- Half of a gearbox that also grips a small motor. Datum: output axis at x = y = 0; depth from the parting face, in mm.
- Motor: along x on the parting face, front at x = 25.7, 20.1 across, 15.1 over flats, bush 6.15 × 1.6.
- Fixed 2 mm gear pin at x = 11, foot at depth 8.3; the gear on it starts at depth 5.0.
- Turning 2 mm axle at x = 0, foot at depth 8.1, up to 14 N sideways; a spacer on it starts at depth 3.0.
- Gears sweep radius 7.7 around both axes.
- Other half: 1.66 mm sockets at (−8.8, ±8.7) and (23.8, ±9.3); 1.8 mm tapping screws at (23.2, ±6.2) reach depth 5.9.
- A 0.9 mm elastic strap with a 4 × 6 window pulls towards +x from x = 32.2.
- Tape flat at y = ±11.2. Depth up to 10 is free, and up to 18 ahead of x = 14.
- 200,000 a year, indoors.

I mould this half in ABS with 0.6° draft and 1.2 mm gearbox walls. Everything opens along the depth, so a two-plate mould is enough. The strap's hook has an opening beneath it, through which the core forms its underside.

Two bosses rise from the floor. The one at x = 11 stops 0.1 mm short of the gear and has a hexagonal seat 1.95 mm across flats. Its flats crush on the 2 mm pin and centre it. The boss at x = 0 has a round 2.15 mm bore, in which the axle turns. The bore's floor, 0.3 mm beyond the axle's foot, catches an inward push.

Four 1.5 mm pegs with tapered tips locate the other half. The screws cut into 1.44 mm pilot holes. A flatted socket takes the motor with 0.1 mm of play a side. A rear tab and two 2.8 mm through holes complete the shell.

The model, in build123d:

```python
"""Inner shell. z is the depth from the parting face; PIN_FOOT and the two boss tops are depths with a minus sign."""

import math
from build123d import *

DRAFT = 0.6
SLOPE = math.tan(math.radians(DRAFT))
ON = (Align.CENTER, Align.CENTER, Align.MIN)
UNDER = (Align.CENTER, Align.CENTER, Align.MAX)
SIDES = (-1, 1)  # the two sides of y = 0
BOX_REAR, BOX_FRONT, BOX_H, BOX_HALF, BOX_R, WALL = -11.3, 25.7, 22.4, 9.3, 4, 1.2
SOCKET_END, SOCKET_R, SOCKET_HALF, SOCKET_PLAY = 37.5, 11.15, 8.7, 0.1
PIN_PITCH = 11
PIN_D = 2
PIN_FOOT = -8.3
PIN_SEAT = 1.95  # across the flats of a hexagon, which crush and centre the pin
PIN_BOSS_D, REAR_BOSS_TOP, FRONT_BOSS_TOP, GEAR_BORE = 4.4, -3.1, -5.1, 2.15
PIT_D = 1.6
PIT_DEPTH = 0.2
FRONT_R = 0.6
MOUNT_AT, MOUNT_D = (20.6, 8.75), 2.8
SCREW_AT = (23.2, 6.2)
SCREW_BOSS_D = 4.4
SHELL_SCREW = (1.8, 14, 3.4, 1.5)
PEGS_AT, PEG_D, PEG_H, PEG_COLUMN_D, PEG_BOSS_D = ((-8.8, 8.7), (23.8, 9.3)), 1.5, 2, 2.2, 3.6
TAB_L, TAB_W, TAB_T, TAB_HOLE = 5, 5, 2.2, 2.6
LUG_X, LUG_L, LUG_W, LUG_H, HOOK_L, HOOK_T = 32.2, 2.6, 5, 2.2, 1.4, 1
LEAD_IN = 0.3
END_PLAY = 0.1
MOTOR_D = 20.1
MOTOR_FLATS = 15.1
BUSH_D = 6.15


def level(z):
    return Plane.XY.offset(z)


def both(at):
    return [(at[0], s * at[1]) for s in SIDES]


def box_outline(inset):
    with BuildSketch() as s:
        with Locations(((BOX_REAR + BOX_FRONT) / 2, 0)):
            Rectangle(BOX_FRONT - BOX_REAR - 2 * inset, BOX_H - 2 * inset)
        fillet(s.vertices().group_by(Axis.X)[0], BOX_R - inset)
        if inset < FRONT_R:
            fillet(s.vertices().group_by(Axis.X)[-1], FRONT_R - inset)
    return s.sketch


def socket_form(d, half, start, end, lean):
    """Half of a flatted cylinder along x; lean: the draft of its two ends."""
    with BuildPart() as p:
        with Locations(((start + end) / 2, 0, 0)):
            Cylinder(d / 2, end - start + 2, rotation=(0, 90, 0))
        with BuildSketch(Plane.XZ):
            Polygon((start, 0), (end, 0), (end - half * lean, half), (start + half * lean, half), align=None)
        extrude(amount=d, both=True, mode=Mode.INTERSECT)
    return p.part


def gear_room(column_d):
    """The hollow of a shell, less the columns in its corners."""
    with BuildPart() as p:
        extrude(box_outline(WALL), BOX_HALF - WALL, taper=DRAFT)
        fillet(p.edges().group_by(Axis.Z)[-1], 0.3)
        for at, d in ((MOUNT_AT, MOUNT_D + 2), (SCREW_AT, SCREW_BOSS_D), *zip(PEGS_AT, (column_d, PEG_BOSS_D))):
            with Locations(*both(at)):
                Cone(d / 2, d / 2 + BOX_HALF * SLOPE, BOX_HALF, align=ON, mode=Mode.SUBTRACT)
    return p.part.solids().sort_by(SortBy.VOLUME)[-1]


def motor_room():
    with BuildPart() as p:
        add(socket_form(MOTOR_D + 2 * SOCKET_PLAY, MOTOR_FLATS / 2 + SOCKET_PLAY, BOX_FRONT - 0.1, SOCKET_END + 1, SLOPE))
        with Locations((BOX_FRONT - 1, 0, 0)):
            Cylinder((BUSH_D + SOCKET_PLAY) / 2, 3, rotation=(0, 90, 0))
    return p.part


def hook_window():
    """The opening under the strap's hook, through which the core forms it."""
    with BuildPart() as p:
        with Locations((LUG_X, 0, 0)):
            Box(HOOK_L + 0.4, LUG_W + 0.4, SOCKET_HALF + LUG_H - HOOK_T, align=(Align.MAX, Align.CENTER, Align.MIN))
    return p.part


def shell(column_d):
    top = SOCKET_HALF + LUG_H
    with BuildPart() as p:
        extrude(box_outline(0), BOX_HALF, taper=DRAFT)
        fillet(p.edges().group_by(Axis.Z)[-1], 0.4)
        add(socket_form(2 * SOCKET_R, SOCKET_HALF, BOX_FRONT - 0.6, SOCKET_END, SLOPE))
        with BuildSketch(Plane.XZ) as lug:
            Polygon((LUG_X - HOOK_L, SOCKET_HALF), (LUG_X + LUG_L, SOCKET_HALF), (LUG_X + LUG_L - 0.8, top), (LUG_X - HOOK_L, top), align=None)
            fillet(lug.vertices().group_by(Axis.Y)[-1].sort_by(Axis.X)[-1], 1)
        extrude(amount=LUG_W / 2, both=True)
        add([gear_room(column_d), motor_room(), hook_window()], mode=Mode.SUBTRACT)
        with Locations(*both(MOUNT_AT)):
            Cone(MOUNT_D / 2, MOUNT_D / 2 - BOX_HALF * SLOPE, BOX_HALF, align=ON, mode=Mode.SUBTRACT)
        with Locations(level(BOX_HALF)), Locations(*both(PEGS_AT[0])):
            Cylinder(PIT_D / 2, PIT_DEPTH, align=UNDER, mode=Mode.SUBTRACT)
    return p.part


def lead_in(d):
    """The chamfer at the mouth of a bore that runs up from z = 0."""
    with BuildPart() as p:
        Cone(d / 2 + LEAD_IN, d / 2 - 0.2, LEAD_IN + 0.2, align=ON)
    return p.part


def pin_seat(depth):
    with BuildPart() as p:
        with BuildSketch():
            RegularPolygon(PIN_SEAT / 2, 6, major_radius=False)
        extrude(amount=depth)
        add(lead_in(PIN_D))
    return p.part


with BuildPart() as p:
    add(shell(PEG_COLUMN_D))
    with BuildSketch():
        with Locations((BOX_REAR + 0.5, 0)):
            Rectangle(TAB_L + 0.5, TAB_W, align=(Align.MAX, Align.CENTER))
        with Locations((BOX_REAR - TAB_L / 2, 0)):
            Circle(TAB_HOLE / 2, mode=Mode.SUBTRACT)
    extrude(amount=TAB_T)
    for x, top in ((0, REAR_BOSS_TOP), (PIN_PITCH, FRONT_BOSS_TOP)):
        with Locations((x, 0, -top)):
            Cone(PIN_BOSS_D / 2, PIN_BOSS_D / 2 + 0.1, BOX_HALF - WALL + top, align=ON)
    with Locations((PIN_PITCH, 0, -FRONT_BOSS_TOP)):
        add(pin_seat(FRONT_BOSS_TOP - PIN_FOOT), mode=Mode.SUBTRACT)
    with Locations(level(-REAR_BOSS_TOP)):  # the axle's bearing, whose floor takes an inward push on the axle
        Cylinder(GEAR_BORE / 2, REAR_BOSS_TOP - PIN_FOOT + END_PLAY, align=ON, mode=Mode.SUBTRACT)
        add(lead_in(GEAR_BORE), mode=Mode.SUBTRACT)
    with Locations(*both(SCREW_AT)):
        Cone(0.4 * SHELL_SCREW[0] + 0.04, 0.4 * SHELL_SCREW[0] - 0.04, BOX_HALF, align=ON, mode=Mode.SUBTRACT)
        add(lead_in(0.8 * SHELL_SCREW[0]), mode=Mode.SUBTRACT)
    with Locations(*[q for at in PEGS_AT for q in both(at)]):
        Cylinder(PEG_D / 2, PEG_H - 0.3, align=UNDER)
        with Locations((0, 0, 0.3 - PEG_H)):
            Cone(PEG_D / 2 - 0.3, PEG_D / 2, 0.3, align=UNDER)

result = p.part
```
